Two power modules in a servo drive lose 185 W. This part passes that heat to an upward stream of air, about 45 m³/h from three fans above it. Datum: the drive's front lower left corner; x right, y back, z up, in mm. Pairs are (y, z).
- Modules on its right face, x = 40: one 30 × 30 at (62, 120), with an M4 screw at its middle; one 31 × 79 at (108, 58), with M4 screws at z = 23 and 93.
- Temperature sensor: M3 at (138, 58).
- Carrier, on the same face: M4 at (60, 22), (60, 90), (154, 22), (154, 128).
- Module bases: at most 50 K over the incoming air.
- Room: x from 2.5, y from 41 to 163, z from 3 to 138.5.
- Needed: 3,000 a year.

The air alone warms by 185 W / 15 W/K = 12 K, so about 38 K is left for the step from metal to air. That calls for a lot of surface in a shallow space, which an extrusion gives: 6063 with 26 fins, 28 mm high, at a pitch of 4.7. They taper from 1.6 to 1.1 mm. Over a length of 134 mm the fins have 26 × 2 × 28 × 134 = 0.195 m². I expect the larger module's base at about 45 K over the air, which is to be tested.

The fins reach to x = 3, almost the whole depth of the room, so little air slips past their tips. The base is 9 mm thick: it spreads the heat from two small footprints, and takes M4 threads 6.5 mm deep without breaking into the fins. The profile carries 0.5 mm of stock on the module side, which is milled off flat for thermal contact.

The part in build123d (millimetres):

```python
"""Heat sink."""

import math
from build123d import *

STOCK = 0.5  # on the extrusion's module side, milled off
DRIVE_H = 180
DRIVE_D = 210
DECK_X = 43
DECK_T = 3
SEAT_X = DECK_X - DECK_T
COOLER_YS, COOLER_ZS, COOLER_BASE, COOLER_THREAD = (42, 162), (4, 138), 9, (4, 6.5, 7.8)
COOLER_FINS, COOLER_PITCH, COOLER_FIN = 26, 4.7, (28, 1.6, 1.1)  # height, root, tip
COOLER_SCREWS = ((60, 22), (60, 90), (154, 22), (154, 128))
BRIDGE_AT = (62, 120)
MODULE_AT = (108, 58)
MODULE_SCREWS = 70
SENSOR_AT, SENSOR_THREAD = (138, 58), (3, 6, 7.5)  # thermistor on the heat sink
TAP_DRILL = {3: 2.5, 4: 3.3, 6: 5, 12: 10.2}


def figure(corners, plane=Plane.XZ):
    """A closed sketch through (u, v) or (u, v, radius), by default half the section of a round piece."""
    ring = [c[:2] for c in corners]
    if sum(a[0] * b[1] - a[1] * b[0] for a, b in zip(ring, ring[1:] + ring[:1])) < 0:
        ring.reverse()
    with BuildSketch(plane) as sketch:
        Polygon(*ring, align=None)
        for u, v, radius in (c for c in corners if len(c) > 2):
            fillet(sketch.vertices().sort_by_distance((u, v, 0))[0], radius)
    return sketch.sketch


def panel(us, vs, plane, radius=0):
    """A rectangle from us[0] to us[1] and from vs[0] to vs[1]."""
    return figure([(u, v, radius) if radius else (u, v) for u, v in ((us[0], vs[0]), (us[1], vs[0]), (us[1], vs[1]), (us[0], vs[1]))], plane)


def side(x):
    """Parallel to the face that the modules sit on: u is y, v is z."""
    return Plane.YZ.offset(x)


def tapped(size, thread, drilled):
    """The room of a blind tapped hole, from the origin down."""
    core = TAP_DRILL[size] / 2
    with BuildPart() as hole:
        revolve(figure([(0, 0), (size / 2, 0), (size / 2, -thread), (core, -thread), (core, -drilled), (0, -drilled - core * math.tan(math.radians(20)))]), Axis.Z)
    return hole.part


def both_flanks(points):
    return points + [(x, -y) for x, y in reversed(points)]


MODULE_HOLES = [BRIDGE_AT] + [(MODULE_AT[0], MODULE_AT[1] + s * MODULE_SCREWS / 2) for s in (-1, 1)]


def cooler_section(stock=0):
    """The extruded profile, with so much stock on the modules' seat."""
    (high, root, tip), foot = COOLER_FIN, SEAT_X - COOLER_BASE
    with BuildSketch() as section:
        add(panel((foot, SEAT_X + stock), COOLER_YS, Plane.XY))
        with Locations((foot, sum(COOLER_YS) / 2)):
            with GridLocations(0, COOLER_PITCH, 1, COOLER_FINS):
                add(figure(both_flanks([(-high, -tip / 2), (0, -root / 2)]), Plane.XY))
        fillet(section.vertices().filter_by(lambda v: v.X > foot + 1 or COOLER_YS[0] + 1 < v.Y < COOLER_YS[1] - 1 or v.X < foot - 1), 0.4)
    return section.sketch


with BuildPart() as sink:
    with BuildSketch(Plane.XY.offset(COOLER_ZS[0])):
        add(cooler_section(STOCK))
    extrude(amount=COOLER_ZS[1] - COOLER_ZS[0])
    extrude(panel((0, DRIVE_D), (0, DRIVE_H), side(SEAT_X)), 1, mode=Mode.SUBTRACT)
    with Locations(*[side(SEAT_X) * Pos(*at) for at in (*MODULE_HOLES, *COOLER_SCREWS)]):
        add(tapped(*COOLER_THREAD), mode=Mode.SUBTRACT)
    with Locations(side(SEAT_X) * Pos(*SENSOR_AT)):
        add(tapped(*SENSOR_THREAD), mode=Mode.SUBTRACT)

result = sink.part
```
